This housing carries a recoil starter on a small engine and takes 500 N of rope pull, or 400 N across the rope's exit, at up to 85 °C. Heights are from the engine's face, angles anticlockwise from outside: M5 screws sit on a 114 mm circle at 10, 140 and 240°, in steel liners with 8 × 3.5 mm shanks; a 10 mm steel post stands on the axis from 14 to 49.5 mm, with a 20 × 3 mm head on top; an 82 mm pulley turns at 26.4 to 35.6 mm, its driver, 16 mm clear inside, reaching 43.5; and a 72 mm spring case with two tangs snaps in at 36.3 to 44.3 mm. The rope leaves through a 21.6 mm eyelet, 34 mm up, 50 mm out and 28 mm left of the axis, towards 235° and rising 17°. Room is 145 mm across and 60 high, mould slides run level, and 50,000 are needed yearly.

The post has to stand firm in a light shell, so I mould PA6-GF30 over its head. The walls are 2.5 mm. A 15 mm sleeve follows the post down to 35.9 mm, 0.3 mm above the pulley, and holds it over 13.6 mm.

Thirteen ribs, 1.8 mm thick, join the post's boss to a guard 1 mm outside the pulley's rim, which keeps slack rope in its groove. The ribs step down round the spring case, so its tangs can stand between two of them.

Three arms with 0.6 mm barbs hold the case. A 6 × 4 mm window above each lets the mould shape the barb's upper side without a slide.

The neck is 7.5 mm deep. Its seat opens at 19° a side, because a level slide has to leave a bore that rises 17°. An arch behind it gives room to fasten the eyelet. The screw wells are 11 mm wide at their floors, which are 3.5 mm thick to match the liners.

The model, in CadQuery:

```python
"""Housing."""

from math import cos, radians, sin, tan
import cadquery as cq

HEIGHT, SKIRT_H, RIM_R, SHOULDER_R, TOP_R, CROWNING = 52, 25, 58.5, 57.5, 38, 0.8
SEAT_R, SEAT_GROOVE, SEAT_GROOVE_DEPTH = 31, 1, 0.8  # badge seat
WINDOW_R, WINDOW_ANGLES, WINDOW_L, WINDOW_W = 34.5, (10, 122, 258), 6, 4  # windows and bosses are symmetric about the first boss, and fit one way only
SCREW_R, SCREW_ANGLES, BOSS_R, BOSS_H, BOSS_BLEND, WELL_R = 57, (10, 140, 240), 7.5, 23, 1.2, 5.5
FOOT = 3.5  # the floor of each screw well
GAP_H, GAP_MARGIN = 20, 8.5  # between two bosses the skirt is cut back to this height, to within so many degrees of each
NECK_TURN, NECK_RISE, NECK_OFFSET, NECK_REACH, NECK_Z, NECK_R, NECK_BLEND = -35, 17, 28, 50, 34, 11.8, 0.6
SEAM_LEFT, SEAM_RIGHT, SEAM_TOP, SEAM_STEP = -13, 15, 16, 0.15  # the seam round the neck, as a fine step
WALL, DRAFT, NECK_DEPTH, NECK_BACK_R = 2.5, 1, 7.5, 9.5
RIBS, RIB_T, RIB_Z = 13, 1.8, 44.4
RIB_ANGLE = WINDOW_ANGLES[0] + 180 / RIBS  # each window lies between two ribs
POST_BOSS_R, SLEEVE_R, GUARD_R, GUARD_T, GUARD_Z = 12.5, 7.5, 42, 1.7, 26  # the boss runs on down the post as a sleeve
CATCH_W, CATCH_T, CATCH_H, BARB = 3.5, 1.3, 2, 0.6  # under each window a catch holds the spring case
ROPE_WAY_AT, ROPE_WAY_W = (27.5, -30), 17  # the rope's way through the guard, from a full pulley to an empty one
LINER_D = 8
LINER_PRESS = 0.04
BUSH_T, BUSH_RIM_R, BUSH_LIP, FLARE_R = 0.5, 10.8, 0.3, 2.5
CUP_DEPTH, CUP_FLOOR, BUSH_BEND, ROLL_R = 5, 0.5, 1.3, 0.8
CUP_SLOPE = NECK_RISE + 2  # lets the neck's slide draw out level
ROPE_Z = 31
GROOVE_W = 4
FLANGE_T = 2.6
HUB_Z = 19.4
END_FLOAT = 0.3
WEB_Z = ROPE_Z + GROOVE_W / 2
PULLEY_TOP = WEB_Z + FLANGE_T
SLEEVE_Z = PULLEY_TOP + END_FLOAT
POST_D, POST_Z, POST_HEAD_D, POST_HEAD_H, POST_GROOVE_D, POST_GROOVE_W, POST_LEAD = 10, 14, 20, 3, 8.4, 1.7, 1.2
WASHER_T = 1
CASE_R = 34.2
CASE_WALL = 1.8
CASE_Z = 36.3
CASE_PLAY = 0.25
CASE_OUT = CASE_R + CASE_WALL
PAWL_Z = HUB_Z - WASHER_T
CLIP_Z = PAWL_Z - POST_GROOVE_W / 2
AXIS = (0, 0, 0), (0, 0, 1)
BOSSES = [cq.Location(*AXIS, angle) * cq.Location((SCREW_R, 0, 0)) for angle in SCREW_ANGLES]
WINDOWS = [cq.Location(*AXIS, angle) * cq.Location((WINDOW_R, 0, 0)) for angle in WINDOW_ANGLES]
MOUTH = (  # the bushing's rim; z runs out along the rope
    cq.Location(*AXIS, NECK_TURN)
    * cq.Location((NECK_OFFSET, -NECK_REACH, NECK_Z))
    * cq.Location((0, 0, 0), (1, 0, 0), 90 - NECK_RISE)
)


def polar(r, angle):
    return r * cos(radians(angle)), r * sin(radians(angle))


def taper(length, angle=DRAFT):
    return length * tan(radians(angle))


def placed(part, places):
    """The part at each of the places."""
    return cq.Workplane(obj=cq.Compound.makeCompound([part.val().moved(place) for place in places]))


def cone(r, top_r, height, z=0):
    return cq.Workplane(obj=cq.Solid.makeCone(r, top_r, height, cq.Vector(0, 0, z)))


def spreading_block(length, width, height, angle):
    """A block on a rectangle, whose sides all lean outwards."""
    spread = 2 * taper(abs(height), angle)
    return (
        cq.Workplane()
        .rect(length, width)
        .workplane(offset=height)
        .rect(length + spread, width + spread)
        .loft()
    )


def joined(body, other):
    """Both in one, with the edges selected along which they meet."""
    old = cq.Compound.makeCompound(body.edges().vals() + other.edges().vals())
    return (
        body.union(other)
        .edges()
        .filter(lambda edge: old.distance(cq.Vertex.makeVertex(*edge.positionAt(0.5).toTuple())) > 0.001)
    )


def path(line, heading, steps):
    """A flat run of straights (a length) and bends (degrees to the left, radius)."""
    for step in steps:
        if isinstance(step, tuple):
            turn, r = step
            line = line.tangentArcPoint(polar(2 * r * sin(radians(abs(turn) / 2)), heading + turn / 2))
            heading += turn
        else:
            line = line.polarLine(step, heading)
    return line


def dome(inset=0):
    """The housing's round form, or the same form so far inside it."""
    shoulder, edge = (SHOULDER_R - inset, SKIRT_H - 0.3 * inset), (TOP_R - inset / 2, HEIGHT - inset)
    outline = (
        cq.Workplane()
        .moveTo(0, 0)
        .lineTo(RIM_R - inset, 0)
        .lineTo(*shoulder)
        .sagittaArc(edge, -CROWNING)
        .lineTo(0, edge[1])
        .close()
    )
    profile = (
        cq.Sketch()
        .face(outline.val())
        .vertices(cq.selectors.BoxSelector((1, 1, -1), (RIM_R, HEIGHT + 1, 1)))
        .fillet(4 - inset)
    )
    return cq.Workplane("XZ").placeSketch(profile).revolve()


def seam_prism():
    """What the seam round the neck encloses."""
    prism = (
        cq.Workplane(origin=((SEAM_LEFT + SEAM_RIGHT) / 2, SEAM_TOP - 90 / 2, -30))
        .rect(SEAM_RIGHT - SEAM_LEFT, 90)
        .extrude(45)
        .edges("|Z")
        .fillet(4)
    )
    return placed(prism, [MOUTH])


def arch(r, way, length):
    """A half round whose sides run on up (1) or down (-1), and spread a little."""
    outline = (
        cq.Workplane(origin=(0, 0, -NECK_DEPTH))
        .moveTo(r, 0)
        .threePointArc((0, -r * way), (-r, 0))
        .lineTo(-r - 0.5, 20 * way)
        .lineTo(r + 0.5, 20 * way)
        .close()
    )
    return placed(outline.extrude(length), [MOUTH])


def housing_room():
    """The hollow under the dome, and the gap in the skirt."""
    gap = (
        cq.Workplane()
        .polyline([
            (0, 0),
            polar(1.5 * RIM_R, SCREW_ANGLES[1] + GAP_MARGIN),
            polar(1.5 * RIM_R, SCREW_ANGLES[2] - GAP_MARGIN),
        ])
        .close()
        .extrude(GAP_H, taper=DRAFT)
    )
    return (
        arch(NECK_BACK_R - WALL, -1, -10)  # an arch behind the neck, in which the bushing is rolled over
        .intersect(cone(RIM_R - WALL - 0.5, RIM_R - WALL - 0.5 - taper(HEIGHT, 2), HEIGHT))
        .union(dome(WALL))
        .union(gap)
    )


def screw_wells():
    well = (
        cq.Workplane()
        .circle((LINER_D - LINER_PRESS) / 2)
        .extrude(FOOT)
        .union(cone(WELL_R, WELL_R + taper(40), 40, FOOT))
    )
    return placed(well, BOSSES)


def window_outline(inset=0):
    return (
        cq.Sketch()
        .rect(WINDOW_W - 2 * inset, WINDOW_L - 2 * inset)
        .vertices(">X")
        .fillet(1.2 - inset)
    )


def windows():
    """Each runs on down to the barb of its catch."""
    depth = HEIGHT - CASE_Z - CATCH_H
    shaft = (
        cq.Workplane(origin=(0, 0, HEIGHT))
        .placeSketch(window_outline(), window_outline(taper(depth)).moved(cq.Location((0, 0, -depth))))
        .loft()
    )
    return placed(shaft, WINDOWS)


def catch():
    """An arm that hangs from the roof, with a barb and its lead-in"""
    tip, back, high = CASE_OUT - BARB, CASE_OUT + CASE_PLAY + CATCH_T, HEIGHT - CASE_Z
    arm = spreading_block(back - tip, CATCH_W - 2 * taper(high, 0.6), high, 0.6).translate(((tip + back) / 2, 0, CASE_Z))
    lead_in = (
        cq.Workplane("XZ")
        .polyline([(tip - 1, CASE_Z), (CASE_OUT + CASE_PLAY, CASE_Z), (tip - 1, CASE_Z + 3)])
        .close()
        .extrude(CATCH_W, both=True)
    )
    return arm.cut(lead_in)


def bushing_line(out=0):
    """The middle of the bushing's wall, or a line so far outside it: lip, flare, cup, floor, throat."""
    bend, sink, rise = 90 - CUP_SLOPE, cos(radians(CUP_SLOPE)), sin(radians(CUP_SLOPE))
    cup = (CUP_DEPTH - (FLARE_R + BUSH_BEND) * (1 - rise)) / sink
    throat = (NECK_DEPTH - CUP_DEPTH - BUSH_T / 2 - BUSH_BEND * (1 - rise) - ROLL_R * rise) / sink
    steps = [BUSH_LIP + out, (bend, FLARE_R - out), cup, (-bend, BUSH_BEND + out), CUP_FLOOR, (bend, BUSH_BEND - out), throat + 2 * out]
    return path(cq.Workplane("XZ").moveTo(BUSH_RIM_R + out, -BUSH_T / 2 - out), 180, steps)


def neck_bore():
    """The bushing's seat."""
    bore = (
        bushing_line(out=BUSH_T / 2)
        .hLineTo(0)
        .vLineTo(4 - BUSH_T)
        .hLineTo(BUSH_RIM_R + BUSH_T / 2 + taper(4, CUP_SLOPE))
        .close()
        .revolve()
    )
    return placed(bore, [MOUTH])


def housing_inside():
    """Post boss, ribs, catches, rope guard and the backs of neck and screw wells"""
    guard = (
        cq.Workplane("XZ")
        .polyline([(GUARD_R, GUARD_Z), (GUARD_R + GUARD_T, GUARD_Z), (GUARD_R + GUARD_T + 0.3, HEIGHT), (GUARD_R - 0.3, HEIGHT)])
        .close()
        .revolve()
    )
    sleeve = (
        cq.Workplane("XZ")
        .polyline([(0, SLEEVE_Z), (SLEEVE_R, SLEEVE_Z), (SLEEVE_R + 0.1, RIB_Z), (POST_BOSS_R, RIB_Z), (POST_BOSS_R + 0.2, HEIGHT), (0, HEIGHT)])
        .close()
        .revolve()
        .edges("%CIRCLE")
        .edges(cq.selectors.RadiusNthSelector(1))
        .fillet(0.7)
    )
    inside = guard.union(sleeve)
    for z, r in ((RIB_Z, POST_BOSS_R - 1), (CASE_Z + 1.5, CASE_OUT + CASE_PLAY)):  # the ribs step down round the spring case
        length = GUARD_R + 1 - r
        rib = spreading_block(length, RIB_T, HEIGHT - z, 0.6).translate((r + length / 2, 0, z))
        inside = inside.union(placed(rib, [cq.Location(*AXIS, RIB_ANGLE + 360 / RIBS * i) for i in range(RIBS)]))
    rope_way = (
        spreading_block(ROPE_WAY_W, GUARD_R / 2, GUARD_Z - CASE_Z, 3)
        .translate((*ROPE_WAY_AT, CASE_Z))
        .rotate(*AXIS, NECK_TURN)
    )
    return (
        inside.union(placed(catch(), [cq.Location(*AXIS, angle) for angle in WINDOW_ANGLES]))
        .cut(rope_way)
        .union(arch(NECK_BACK_R, 1, NECK_DEPTH + 2))
        .union(placed(cone(BOSS_R - 0.5, BOSS_R - 0.5 + taper(40), 40), BOSSES))
        .intersect(dome(WALL / 2))
    )


def make_housing():
    boss = cone(BOSS_R, BOSS_R - taper(BOSS_H, 0.6), BOSS_H).edges(">Z").fillet(0.8)
    neck = cone(NECK_R + taper(25, 2), NECK_R, 25, -25 - BUSH_T).edges(">Z").fillet(0.6)
    housing = (
        joined(dome(), placed(boss, BOSSES))
        .filter(lambda edge: edge.Center().z > 1)
        .fillet(BOSS_BLEND)
        .union(dome(-SEAM_STEP).intersect(seam_prism()))
    )
    housing = joined(housing, placed(neck, [MOUTH])).fillet(NECK_BLEND)
    seat_groove = (
        cq.Workplane(origin=(0, 0, HEIGHT))
        .circle(SEAT_R + SEAT_GROOVE)
        .circle(SEAT_R)
        .extrude(-SEAT_GROOVE_DEPTH)
    )
    return (
        housing.cut(housing_room())
        .union(housing_inside())
        .cut(screw_wells())
        .cut(neck_bore())
        .cut(make_post())
        .cut(seat_groove)
        .cut(windows())
    )


def make_post():
    top = HEIGHT - WALL
    shank = (
        cq.Workplane(origin=(0, 0, POST_Z))
        .circle(POST_D / 2)
        .extrude(top - POST_Z)
        .edges("<Z")
        .chamfer(POST_LEAD)
    )
    # the head is moulded into the housing; knurled, but drawn smooth
    head = cq.Workplane(origin=(0, 0, top - POST_HEAD_H)).circle(POST_HEAD_D / 2).extrude(POST_HEAD_H)
    groove = (
        cq.Workplane(origin=(0, 0, CLIP_Z))
        .circle(POST_D)
        .circle(POST_GROOVE_D / 2)
        .extrude(POST_GROOVE_W / 2, both=True)
    )
    return (
        shank.union(head)
        .edges("%CIRCLE")
        .filter(lambda edge: edge.Center().z > RIB_Z)
        .fillet(0.4)
        .cut(groove)
    )


result = make_housing()
```
